One upright joins a cargo cart's load deck to its base and must let fitters lift the deck off. Its foot stands on a flat steel tube inside a greased socket, 32 mm in bore and 145 mm deep, which an M8 bolt running fore and aft, 133 mm above the foot, draws shut; its top is welded to a steel plate whose underside lies 190 mm above the foot, and to two ribs, one before and one behind it, that reach 32 mm down from that plate. With 120 kg on the deck it carries 1.7 kN downward, and 118 N m sideways if that load lies 100 mm off centre. Yearly need: 300.

Downward load is easy here; the sideways moment decides the section. I take 33.7 x 4 mm steel pipe in S235, which welds readily to the plate, and saw it to 190 mm.

Pipe is not round or accurate enough to slide in a reamed socket, so the lower 147 mm is turned to 31.8 mm. That leaves 0.2 mm of play for the bolt to close, and a 3.05 mm wall. At the socket's mouth the section modulus is about 1,810 mm³: 118 N m gives 65 MPa, and 1.7 kN on 275 mm² adds 6.

The turned length is 2 mm more than the socket's depth, so the post stands on its foot and never hangs on its shoulder. A 4 mm cone leads up to full diameter, and a 1 mm chamfer finds the socket. The 9 mm cross hole lies near the neutral axis for side loads.

CAD program (FreeCAD, mm):

```python
"""Seat post."""

import FreeCAD as App
import Part
from FreeCAD import Vector

CELL = 30
CLEAR = {3: 3.4, 4: 4.5, 5: 5.5, 6: 6.6, 8: 9}  # clearance holes, ISO 273 medium
DECK_TOP = 480
DECK_UNDER = DECK_TOP - 2 * CELL
TUBE_D = 30
TUBE_Z = 212
TUBE_TOP = TUBE_Z + TUBE_D / 2
SEAT_SOCKET_D = 38.1
SEAT_SOCKET_BORE = 32
SEAT_SOCKET_L = 145
SEAT_BOLT_Z = 360
SEAT_LEAD_IN = 1
SEAT_POST_D, SEAT_POST_WALL, SEAT_SHANK_D, SEAT_SHANK_L, SEAT_SHOULDER = 33.7, 4, SEAT_SOCKET_BORE - 0.2, SEAT_SOCKET_L + 2, 4  # 1 inch pipe, turned for the socket
SEAT_PLATE_T = 3
SEAT_POST_L = DECK_UNDER - SEAT_PLATE_T - TUBE_TOP  # it stands on the cross tube
X = Vector(1, 0, 0)


def seat_bolt_hole(d):
    return Part.makeCylinder(d / 2, 2 * SEAT_SOCKET_D, Vector(-SEAT_SOCKET_D, 0, SEAT_BOLT_Z - TUBE_TOP), X)


r, inside = SEAT_POST_D / 2, SEAT_POST_D / 2 - SEAT_POST_WALL
shank_r = SEAT_SHANK_D / 2
shoulder_top = SEAT_SHANK_L + SEAT_SHOULDER

lead_in = Part.makeCone(shank_r - SEAT_LEAD_IN, shank_r, SEAT_LEAD_IN)
shank = Part.makeCylinder(shank_r, SEAT_SHANK_L - SEAT_LEAD_IN, Vector(0, 0, SEAT_LEAD_IN))
shoulder = Part.makeCone(shank_r, r, SEAT_SHOULDER, Vector(0, 0, SEAT_SHANK_L))
pipe = Part.makeCylinder(r, SEAT_POST_L - shoulder_top, Vector(0, 0, shoulder_top))

post = lead_in.multiFuse([shank, shoulder, pipe]).removeSplitter()
post = post.cut(Part.makeCylinder(inside, SEAT_POST_L))
post = post.cut(seat_bolt_hole(CLEAR[8]))

result = post
Part.show(result)
```
